- Carries the left satellite antenna on a drone's hinged top cover.
- The cover is 1.2 mm plastic with a 34.6 mm hole. Round it the skin is curved and falls outward at roughly 35 degrees.
- The antenna is a cylinder of 34 mm diameter, 41 mm high and 25 g. It must stand parallel to the hole's axis, clear of the skin on the high side.
- Its foot has two M3 threads, 7 mm deep and 20 mm apart along the aircraft, and an 8 mm connector in the middle that points down.
- Screws and lead are reached from inside the cover.
- In a hard landing the antenna pulls with about 6 N.
- Inside, the eye of a 1.5 mm steel cord lies under the head of the aft antenna screw. This cord and its twin on the right end the cover's swing at 90 degrees.
- Rain, sun, -25 to +35 °C. One per aircraft, 60 a year.

A straight antenna on a sloping shoulder needs a pedestal that is level on top and follows the skin below. Powder-printed PA12 gives both.

The pedestal is a hollow cylinder of 34 mm, the antenna's own diameter, so the two read as one post. It comes up through the 34.6 mm hole from inside. A flange of 50 mm diameter and 2.5 mm thickness follows the inner face of the cover and is bonded there, which spreads the pull round the hole.

The walls are 2 mm and the top is 3 mm. The top has two 3.4 mm holes for the antenna's screws and a 10 mm hole for the connector. The inside is open below, 30 mm wide, so a hand driver and the lead's plug reach the top. Six newtons are slight for this section.

The cord pulls harder. A wind of 10 m/s on the open cover, some 0.42 m², gives 0.5 x 1.2 x 10² x 1.2 x 0.42 = 30 N at 0.36 m from the hinge, or 11 N m. The two cords pass the hinge at 0.12 m, so each pulls with about 45 N. Even square to the post and 32 mm above its foot, that is 1.4 N m on a section modulus of 1520 mm³, or 0.9 MPa. PA12 bears over 40, so a whole wall carries this too.

The tube is 32 mm long, so that its whole wall runs into the flange all round. On the low side the flange begins about 29 mm below the top. With a tube of 28 mm only about 0.5 mm of the 2 mm wall would join it there, which can crack and let rain in.

CAD program (FreeCAD, mm):

```python
"""Antenna base port.

Drawn in the cover's coordinates: the hole's axis runs along z at x = -53, y = -180, and the pedestal's top is at z = 100. The nose is toward -x.
"""

import math
import FreeCAD as App
import Part
from FreeCAD import Vector

WALL = 1.2
BOND = 0.12
POD = App.Placement(Vector(0, 0, 426), App.Rotation(Vector(0, 1, 0), 15))  # the pod flies level when the rotors lean into the cruise
COWL = App.Placement(Vector(0, 0, 494), App.Rotation(Vector(0, 1, 0), 13))
POD_ROWS = [  # along the pod, half width, and the heights of shoulder, spine, chine and belly
    (-388, 85, 20, 20, -58, -58),
    (-378, 142, 37, 37, -89, -89),
    (-358, 202, 57, 57, -119, -119),
    (-325, 259, 80, 80, -142, -142),
    (-275, 306, 106, 110, -154, -156),
    (-205, 344, 131, 143, -160, -180),
    (-115, 370, 146, 164, -163, -198),
    (-15, 381, 153, 173, -155, -191),
    (85, 383, 150, 168, -143, -172),
    (175, 373, 141, 156, -131, -142),
    (250, 345, 130, 142, -116, -116),
    (305, 295, 120, 126, -96, -96),
    (345, 220, 110, 113, -76, -76),
    (375, 120, 100, 100, -57, -57),
]
POD_UPPER = [(0, 1), (0.18, 1), (0.33, 1), (0.4, 0.95), (0.46, 0.55), (0.52, 0.15), (0.6, 0), (0.72, 0), (0.84, 0), (0.93, 0), (0.985, 0), (1, 0)]  # share of the half width, share of the spine
POD_LOWER = [(0.95, 0), (0.895, 0), (0.85, 0.35), (0.79, 0.85), (0.7, 1.1), (0.58, 1.1), (0.42, 1.05), (0.22, 1), (0, 1)]  # share of the half width, share of the belly
POD_HALF = 385
POD_WAIST = (0.994, 0.15)
ANTENNA_AT = (-53, 180, 100)
ANTENNA_D = 34
INSIDE = -WALL - BOND


def pod_section(x, half, shoulder, spine, chine, belly):
    above, below = 2.15 + 0.7 * (x / POD_HALF) ** 2, 2.8
    side = [(f * half, (1 - k) * shoulder * (1 - f**above) ** (1 / above) + k * spine * (1 - 0.1 * f * f)) for f, k in POD_UPPER]
    side.append((POD_WAIST[0] * half, POD_WAIST[1] * chine))  # keeps the widest line on the seam
    side += [(f * half, chine * (1 - f**below) ** (1 / below) + k * (belly - chine)) for f, k in POD_LOWER]
    return side[::-1]


def spline(points, start, end, knots):
    """A cubic spline through the points at the given knots, with exact end derivatives."""
    last = len(points) - 1
    h = [b - a for a, b in zip(knots, knots[1:])]

    # derivatives at the points, from continuity of curvature
    known, follow = [start], [0.0]
    for i in range(1, last):
        rise = (points[i] - points[i - 1]) * (3 * h[i] / h[i - 1]) + (points[i + 1] - points[i]) * (3 * h[i - 1] / h[i])
        pivot = 2 * (h[i - 1] + h[i]) - h[i] * follow[-1]
        known.append((rise - known[-1] * h[i]) * (1 / pivot))
        follow.append(h[i - 1] / pivot)
    slopes = [end]
    for g, c in zip(known[::-1], follow[::-1]):
        slopes.append(g - slopes[-1] * c)
    slopes = slopes[::-1]

    poles = [points[0], points[0] + slopes[0] * (h[0] / 3)]
    for i in range(1, last):
        near = points[i] + slopes[i] * (h[i] / 3)
        far = points[i + 1] - slopes[i + 1] * (h[i] / 3)
        poles.append(near + (near - far) * (h[i - 1] / h[i]))
    poles += [points[last] - slopes[last] * (h[-1] / 3), points[last]]

    curve = Part.BSplineCurve()
    curve.buildFromPolesMultsKnots(poles, [4] + [1] * (last - 1) + [4], knots, False, 3)
    return curve.toShape()


def pod_loft(sections):
    widest = pod_section(*POD_ROWS[7])
    run = [0.0]
    for a, b in zip(widest, widest[1:]):
        run.append(run[-1] + math.dist(a, b))
    wires = []
    for x, spots in sections:
        half = spline([Vector(x, y, z) for y, z in spots], Vector(0, 1, 0), Vector(0, -1, 0), run)
        wires.append(Part.Wire([half, half.mirror(Vector(0, 0, 0), Vector(0, 1, 0))]))
    return Part.makeLoft(wires, True, False, False, 8)


def pod_normals():
    sections = [(row[0], pod_section(*row)) for row in POD_ROWS]
    flank = max(pod_loft(sections).Faces, key=lambda f: f.CenterOfMass.y)
    surface = flank.Surface
    return [(x, [(y, z, flank.normalAt(*surface.parameter(Vector(x, y, z)))) for y, z in spots]) for x, spots in sections]


NORMALS = pod_normals()


def pod(grow=0.0):
    """The outer body from which every cover is cut, grown or shrunk by a wall, in the cover's coordinates."""
    sections = []
    for x, spots in NORMALS:
        shift = grow * sum(n.x for _, _, n in spots) / len(spots)
        moved = []
        for y, z, n in spots:
            rest = (grow - shift * n.x) / (1 - n.x**2)
            moved.append((y and y + n.y * rest, z + n.z * rest))
        sections.append((x + shift, moved))
    body = pod_loft(sections)
    body.Placement = COWL.inverse() * POD
    return body


def lining(blank, thickness):
    """What of a blank lies against the inside of the skin, to be bonded there."""
    return blank.common(pod(INSIDE)).cut(pod(INSIDE - thickness))


def make_antenna_base_starboard():
    x, y, top = ANTENNA_AT
    flange = Part.makeCylinder(ANTENNA_D / 2 + 8, 100, Vector(x, y, top - 50))
    base = Part.makeCylinder(ANTENNA_D / 2, 32, Vector(x, y, top - 32))  # its whole wall runs into the flange, on the low side too
    base = base.fuse(lining(flange, 2.5)).removeSplitter()
    base = base.cut(Part.makeCylinder(ANTENNA_D / 2 - 2, 40, Vector(x, y, top - 3 - 40)))
    base = base.cut(Part.makeCylinder(5, 10, Vector(x, y, top - 3 - 5)))
    for dx in (-10, 10):
        base = base.cut(Part.makeCylinder(3.4 / 2, 10, Vector(x + dx, y, top - 3 - 5)))
    return base.removeSplitter()


shape = make_antenna_base_starboard()

result = shape.mirror(Vector(0, 0, 0), Vector(0, 1, 0))
Part.show(result)
```
